In a drone motor, one screw at the shaft's end clamps the inner rings of two ball bearings. This part sits between the rings, so that the clamp force doesn't pass through the balls.

- Shaft: 12.006 mm in diameter.
- Bearings: 12 x 24 x 6 mm. Their inner rings' faces are 15.8 mm across and stand 22 mm apart.
- The housing between the bearings has a 21.5 mm bore and doesn't turn; this part does, at up to 4,250 rpm.
- Clamp force: allow 3 kN.
- The bearings are sealed, and the space between them stays dry.
- Its length sets the bearings' spacing, so both faces must be flat and parallel.
- Quantity: 1,200 a year.

It is a plain sleeve in compression, turned and bored from 6061-T6 tube, parted, then faced to 22 mm. Facing matters most, because a tilted face would cock the inner ring. The space is dry, so the part stays uncoated and no film adds to its length.

The outside is 15 mm, inside the inner ring's 15.8 mm face, so the sleeve can't touch the seal or the outer ring. It clears the fixed housing by 3.25 mm all round. The bore is 12.1 mm, which slides over the shaft by hand and still keeps the sleeve central.

One end of the bore has a 0.5 mm chamfer as a lead-in for the shaft. That end has the smallest face, 42 mm2. At 3 kN it sees about 72 MPa, under a third of the material's yield, so steel would only add weight.

The part in build123d (millimetres):

```python
"""Bearing spacer."""

from build123d import *

STATOR_Z = 14
STACK = 20
SHAFT_D = 12
BEARING_W = 6
STATOR_TOP = STATOR_Z + STACK
SPACER_D = 15
SPACER_BORE = SHAFT_D + 0.1
SPACER_L = STATOR_TOP - 2 * BEARING_W


def lathe(profile, axis=Axis.Z, mode=Mode.ADD):
    """Revolves a profile of (radius, place along the axis)."""
    plane = Plane((0, 0, 0), x_dir=(0, 1, 0), z_dir=(0, 0, -1)) if axis == Axis.X else Plane.XZ
    with BuildSketch(plane) as half:
        Polygon(*profile, align=None)
    revolve(half.sketch, axis, mode=mode)


with BuildPart() as spacer:
    lathe([(SPACER_BORE / 2, 0), (SPACER_D / 2, 0), (SPACER_D / 2, SPACER_L), (SPACER_BORE / 2 + 0.5, SPACER_L), (SPACER_BORE / 2, SPACER_L - 0.5)])

result = spacer.part
```
